This part ties one corner of a lifting vehicle together: a sprung wheel module hangs below it, and a lift cylinder and a guide stand on it. Measure x and y from the vehicle's centre.

- Walls to join: faces at x = 248 and 989, and at y = 358. An 8 mm upright plate stands on top at y = 752 to 760. The wheel begins at y = 780.
- Module: M20 bolts at (332.5, 727.5), (777.5, 727.5), (282.5, 542.5) and (827.5, 542.5); 16 mm dowels at (282.5, 637.5) and (827.5, 637.5).
- Guide at (380, 440): a 90 mm body passes through, with four M10 on a 116 circle, at 45 degrees.
- Cylinder at (750, 455): a 76 mm barrel passes through, with four M12 at ±50 under a 32 mm flange. It swivels on a ball in that flange; the ball is 88 mm across at the pad's top and dips 2 mm into the hole.
- Height sensor: M5 at (517, 440) and (593, 440).

The cylinder presses down with up to 37 kN, and the wheel pushes up with 20 kN, at worst at y = 963. The frame can't be milled after welding. We need 80 a year, for all four corners.

The pad has to join three walls and carry two opposed loads, so it is one flat S355 plate that fills the bay: 741 × 414 mm, ending 8 mm short of the wheel.

It is 20 mm thick. An M12 × 50 screw through the 32 mm flange then has 18 mm of thread, one and a half diameters, without nuts underneath.

The outline is cut by laser. Threads and dowel holes are made after welding, because weld shrinkage would move them. Every hole goes right through, so the same plate turned over fits the opposite hand.

One dowel has a round hole. The other has a 20 × 16.2 slot along x, so it sets only the module's heading and can't fight the first. The guide's hole is 94 mm, which leaves 2 mm all round. That is enough to adjust it, as the 12 mm screw holes in its flange let it shift by 1 mm each way. A 340 × 140 window between the module's bolts takes out about 7 kg.

The model, in build123d:

```python
"""Drive pad."""

import math
from functools import cache
from build123d import *

HALF = 1000
SKIN = 3
WALL = 8
PAD = 20
WALL_OUT = HALF - SKIN
WALL_IN = WALL_OUT - WALL
LONG_WALL, CROSS_WALL = 350, 240  # inner faces
PAD_OUT = 772
WHEELBASE = 1110
TRACK = 1780
MODULE_BOLTS = [(s * x, z) for x, z in ((222.5, -162.5), (272.5, -347.5)) for s in (-1, 1)]
MODULE_DOWELS, DOWEL_D, DOWEL_SLOT = [(s * 272.5, -252.5) for s in (-1, 1)], 16, (20, 16.2)
LIFT_AT = (750, 455)
GUIDE_AT = (380, 440)
GUIDE_HOUSING_D = 90
GUIDE_BOLT_CIRCLE = 116
CYLINDER_BOLT = 50
CYLINDER_HOLE = 90
HEIGHT_SENSOR_AT = (555, 440)
EAR = 16


def both(*values):
    return [sign * v for v in values for sign in (-1, 1)]


def grid(xs, ys):
    return [(x, y) for x in xs for y in ys]


def around(centre, dx, dy):
    return grid((centre[0] - dx, centre[0] + dx), (centre[1] - dy, centre[1] + dy))


def circle_of(diameter, count, start=0):
    turns = [math.radians(start + k * 360 / count) for k in range(count)]
    return [(diameter / 2 * math.cos(a), diameter / 2 * math.sin(a)) for a in turns]


def blank(x0, x1, y0, y1, radius=0, mode=Mode.ADD):
    """Sketch feature: a rectangle given by its edges."""
    with Locations(((x0 + x1) / 2, (y0 + y1) / 2)):
        RectangleRounded(abs(x1 - x0), abs(y1 - y0), radius, mode=mode) if radius else Rectangle(abs(x1 - x0), abs(y1 - y0), mode=mode)


def window(x0, x1, y0, y1, radius=0):
    blank(x0, x1, y0, y1, radius, Mode.SUBTRACT)


def holes(diameter, points):
    """Sketch feature: round holes. A hole at a screw's major diameter is tapped."""
    with Locations(*points):
        Circle(diameter / 2, mode=Mode.SUBTRACT)


LONG_OUT, CROSS_OUT = LONG_WALL + WALL, CROSS_WALL + WALL


def ears(centre, size):
    """Where the two screws of a bought unit stand."""
    return [(centre[0] + x, centre[1]) for x in both(size[0] / 2 + EAR / 2)]


def on_pad(points):
    """Points of a module's top plate, on the pad of the corner where x and y are positive."""
    return [(WHEELBASE / 2 + x, TRACK / 2 + z) for x, z in points]


GUIDE_BOLTS = circle_of(GUIDE_BOLT_CIRCLE, 4, 45)
HEIGHT_SENSOR = (60, 60, 70)
PAD_DOWEL, PAD_SLOT = on_pad(MODULE_DOWELS)


@cache
def make_drive_pad():
    """Carries a drive module under it, and a cylinder and a guide on top. It stays as welded, within 3 mrad of level: the cylinder swivels, and the guide is set to its post."""
    with BuildPart() as pad:
        with BuildSketch():
            blank(CROSS_OUT, WALL_IN, LONG_OUT, PAD_OUT)
            window(WHEELBASE / 2 - 170, WHEELBASE / 2 + 170, 565, 705, 40)
            holes(22, on_pad(MODULE_BOLTS))
            holes(DOWEL_D, [PAD_DOWEL])
            with Locations(PAD_SLOT):  # the second dowel only sets the module's heading
                SlotOverall(*DOWEL_SLOT, mode=Mode.SUBTRACT)
            holes(GUIDE_HOUSING_D + 4, [GUIDE_AT])
            holes(10, [(GUIDE_AT[0] + x, GUIDE_AT[1] + y) for x, y in GUIDE_BOLTS])
            holes(CYLINDER_HOLE, [LIFT_AT])
            holes(12, around(LIFT_AT, CYLINDER_BOLT, CYLINDER_BOLT))
            holes(5, ears(HEIGHT_SENSOR_AT, HEIGHT_SENSOR))
        extrude(amount=PAD)
    return pad.part


result = make_drive_pad()
```
